Litter slides into a robot's bin over a rubber apron, fixed under a narrow steel chute. The apron tears now and then and is replaced on site. This part clamps it.

- Chute: stainless sheet 1.2 thick, 572 wide, reaching 19 from its fold line. Five 4.5 mm holes lie 11 from the fold, at 0, ±130 and ±260 from the middle. Screw heads belong on the litter's side, where they must be low.
- Apron: rubber 4 thick, as wide as the chute, under it, with the same holes. It starts 3 from the fold and must be held evenly over its whole width.
- The underside is hard to reach, so as little as possible should have to be held there.
- The bin is shaken at 3800 rpm, up to about 5 g when empty.
- Wet salt and sand; 40 a year.

If the clamp carries the threads, a fitter needs only one key from above and no loose nuts below. So this is a stainless 304 strip, 3.04 thick, laser cut, with five tapped M4 holes at the chute's positions. The thickness gives four turns of thread, enough for screws that only squeeze rubber; against the shaking they go in with threadlocker.

It runs the full 572, so that no corner of the apron hangs free. The width is 14, centred on the holes. That covers 4 to 18 from the fold, inside the chute's 19, and leaves 5 of metal on each side of a thread. The same thickness keeps the strip straight over the 130 between screws, where thin sheet would bow and let the rubber slip.

The corners are rounded to 2, since hands reach past them when the bin is lifted. Stainless also matches the chute, and needs no coat that the screws would break.

CAD program (build123d, mm):

```python
"""Apron strip."""

from build123d import *

STOUT = 3.04
FLAP_SCREW = 11
BIN_HALF = 292
CHUTE_HALF = BIN_HALF - 6
APRON_SCREWS = [(k * 130, FLAP_SCREW) for k in range(-2, 3)]


def oblong(u0, u1, v0, v1, r=0):
    return [(u0, v0, r), (u1, v0, r), (u1, v1, r), (u0, v1, r)]


def centred(wide, high, r=0, at=(0, 0)):
    return oblong(at[0] - wide / 2, at[0] + wide / 2, at[1] - high / 2, at[1] + high / 2, r)


def pads(plane, outlines, depth, mode=Mode.ADD):
    """Extrudes outlines of (u, v) or (u, v, corner radius)."""
    faces = []
    for outline in outlines:
        with BuildSketch(plane) as drawn:
            turning = sum(a[0] * b[1] - a[1] * b[0] for a, b in zip(outline, outline[1:] + outline[:1]))
            Polygon(*[p[:2] for p in outline[::1 if turning > 0 else -1]], align=None)
            for u, v, r in [p for p in outline if len(p) > 2 and p[2]]:
                fillet(drawn.vertices().sort_by_distance((u, v, 0))[0], r)
        faces += drawn.sketch.faces()
    extrude(faces, amount=depth, dir=plane.z_dir, mode=mode)


def pad(plane, outline, depth, mode=Mode.ADD):
    pads(plane, [outline], depth, mode)


def bosses(plane, centres, d, depth, mode=Mode.ADD):
    with BuildSketch(plane) as drawn:
        with Locations(*centres):
            Circle(d / 2)
    extrude(drawn.sketch, amount=depth, mode=mode)


def holes(plane, centres, d, depth):
    bosses(plane, centres, d, depth, Mode.SUBTRACT)


half = CHUTE_HALF
screws = APRON_SCREWS

with BuildPart() as part:
    pad(Plane.XY, centred(2 * half, 14, 2, (0, FLAP_SCREW)), STOUT)
    holes(Plane.XY, screws, 4, STOUT)

result = part.part
```
